In a chair's welded seat frame, this member joins the open end of the lower back hoop to the bent front tube on the same side. Both neighbours are flat oval steel tube, 72 x 30 x 2 mm, standing on edge. The datum is the hoop's square-cut end, at the middle of its section. The front tube's rounded rear edge lies 234 mm ahead at 36 mm above the datum and 276 mm ahead at 36 mm below, and is hollow in between, curved to a radius of about 234 mm. Two more pieces are welded to this member: on its top, 10 to 35 mm ahead of the datum, a post from the tube above, and under its rear 83 mm the hanger that holds the frame to the chassis. A push on the backrest brings 350 N rearward, acting 154 mm above this member's axis. A load on the foot plate brings 800 N a side down the front tube's leg, 266 mm ahead of the frame's front stud, and this member ties the leg back to the hanger. It is used outdoors, and 80 are needed a year.

I carry the hoop's own section forward: straight S235 flat oval tube, 72 x 30 x 2 mm. The rear end is cut square and butts onto the hoop with nothing to step over. Bending is slight: the push gives 350 x 154 / 5,155 mm³ = 10 MPa. The foot load gives 800 x 266 / 5,155 mm³ = 41 MPa even if this tube alone held its moment, and S235 yields at 235 MPa.

The front end does the fitting. It is sawn on a slant of 30 degrees, the slope between the two given points, then notched with a 30.2 mm cutter that matches the front tube's 30 mm rounded edge. The saw cut lies 5 mm behind the notch's axis, which removes the thin tips that would burn away in welding.

A straight notch can't follow the hollow curve. It meets the front tube at top and bottom and leaves a gap of nearly 4 mm at mid-height, which the welder has to fill. I accept that because the load is low and a curved cut would need another machine.

The model, in CadQuery:

```python
"""Side tube."""

import math
import cadquery as cq

TUBE_H, TUBE_WALL = 72, 2
TUBE_W = 30
HOOP_Z = 795
LOW_HOOP_Z = 641
HOOP_SEAM_X = 17
KNEE_R = 270
HEEL_X = -494
HEEL_Z = 120
LEG_TILT = 22


def cos(degrees):
    return math.cos(math.radians(degrees))


def tan(degrees):
    return math.tan(math.radians(degrees))


def leg_x(z):
    return HEEL_X + (z - HEEL_Z) * tan(LEG_TILT)


KNEE_X = leg_x(HOOP_Z) + KNEE_R * tan((90 - LEG_TILT) / 2)
KNEE_Z = HOOP_Z - KNEE_R


def knee_x(z, radius=KNEE_R):
    return KNEE_X - math.sqrt(radius**2 - (z - KNEE_Z) ** 2)


def tube_section(plane):
    """Flat oval, its long axis along the plane's x."""
    return (
        cq.Workplane(plane)
        .slot2D(TUBE_H, TUBE_W)
        .slot2D(TUBE_H - 2 * TUBE_WALL, TUBE_W - 2 * TUBE_WALL)
    )


def on_edge(x, y, z):
    """The plane of a tube that runs along x and stands on its edge."""
    return cq.Plane((x, y, z), (0, 0, 1), (1, 0, 0))


COPE_TOP = knee_x(LOW_HOOP_Z + TUBE_H / 2, KNEE_R - TUBE_H / 2)
COPE_BOTTOM = leg_x(LOW_HOOP_Z - TUBE_H / 2) + TUBE_H / 2 / cos(LEG_TILT)
COPE_TILT = math.degrees(math.atan2(COPE_TOP - COPE_BOTTOM, TUBE_H))
COPE_X = (COPE_TOP + COPE_BOTTOM) / 2 - TUBE_W / 2 / cos(COPE_TILT)
COPE_D, COPE_TIP = TUBE_W + 0.2, 5


def make_side_tube():
    """Its origin lies on the axis of the notch that meets the front tube, 272.5 mm ahead of the hoop's end; x points to the rear."""
    tube = tube_section(on_edge(HOOP_SEAM_X - COPE_X, 0, 0)).extrude(
        COPE_X - HOOP_SEAM_X - TUBE_H
    )
    beyond_tips = (
        cq.Workplane("YZ")
        .workplane(offset=COPE_TIP)
        .rect(3 * TUBE_H, 3 * TUBE_H)
        .extrude(-3 * TUBE_H)
        .rotate((0, 0, 0), (0, 1, 0), COPE_TILT)
    )
    notch = (
        cq.Workplane("XY")
        .circle(COPE_D / 2)
        .extrude(1.5 * TUBE_H, both=True)
        .rotate((0, 0, 0), (0, 1, 0), COPE_TILT)
    )
    return tube.cut(beyond_tips).cut(notch)


result = make_side_tube()
```
